A cable conduit leaves the top of a robot's base through this part. It must hold the conduit's fitting and close the opening under it.

Measured from the fitting's axis, with z 0 on the deck: the fitting has an M32 × 1.5 thread 9 long under a hexagon 41 across flats. The opening in the deck is 53 × 38 with round ends, centred on x 7.5. M4 threads stand round it at x ±33, y ±18. From below, a small plate that the leads are tied to hangs on two M4 screws at x 25, y ±5, and must come out together with the fitting and the leads. A stop block begins 28 mm ahead of the axis; behind, the base ends at 24 and its closing plate at 26.

Someone may tug the conduit with 100 N, 46 mm above the deck. Indoors, 400 a year.

The fitting's thread is 9 mm long, so I mill the pad from 10 mm 6061 plate. The thread then engages fully, six turns, without standing out below.

Its outline is 78 × 48 with R6 corners. That covers the deck's opening by 5 mm at the closest side and stays 4 mm behind the stop block.

Four M4 screws sit in counterbores 4.5 deep, 10 mm clear of the fitting's hexagon, so a spanner passes over them. A tug of 100 N at 46 mm gives 4.6 N m, or about 64 N on each of two screws 36 mm away.

The tie plate's two M4 threads are in the pad itself, not in the deck. Pad, fitting and tied leads therefore lift out as one.

The model, in CadQuery:

```python
"""Conduit pad."""

import cadquery as cq


def pairs(xs, y):
    """Points on both sides of the pad's middle."""
    return [(x, side * y) for x in xs for side in (-1, 1)]


CLEAR = {3: 3.4, 4: 4.5, 5: 5.5, 6: 6.6, 8: 9}
SPOT = {4: 7.5, 5: 9.5, 6: 11}  # counterbores for socket heads
PAD = (78, 48)
PAD_T = 10
PAD_R = 6
PAD_SCREWS = pairs((-33, 33), 18)
TIE_PLATE_SCREWS = pairs((25,), 5)
GLAND_M = 32
FLANGE_SEAT = 4.5


pad = (
    cq.Workplane("XY")
    .rect(*PAD)
    .extrude(PAD_T)
    .edges("|Z")
    .fillet(PAD_R)
    .faces(">Z")
    .workplane(origin=(0, 0, PAD_T))
    .tag("top")
    .hole(GLAND_M)
    .workplaneFromTagged("top")
    .pushPoints(PAD_SCREWS)
    .cboreHole(CLEAR[4], SPOT[4], FLANGE_SEAT)
    .workplaneFromTagged("top")
    .pushPoints(TIE_PLATE_SCREWS)
    .hole(4)
)

result = pad
```
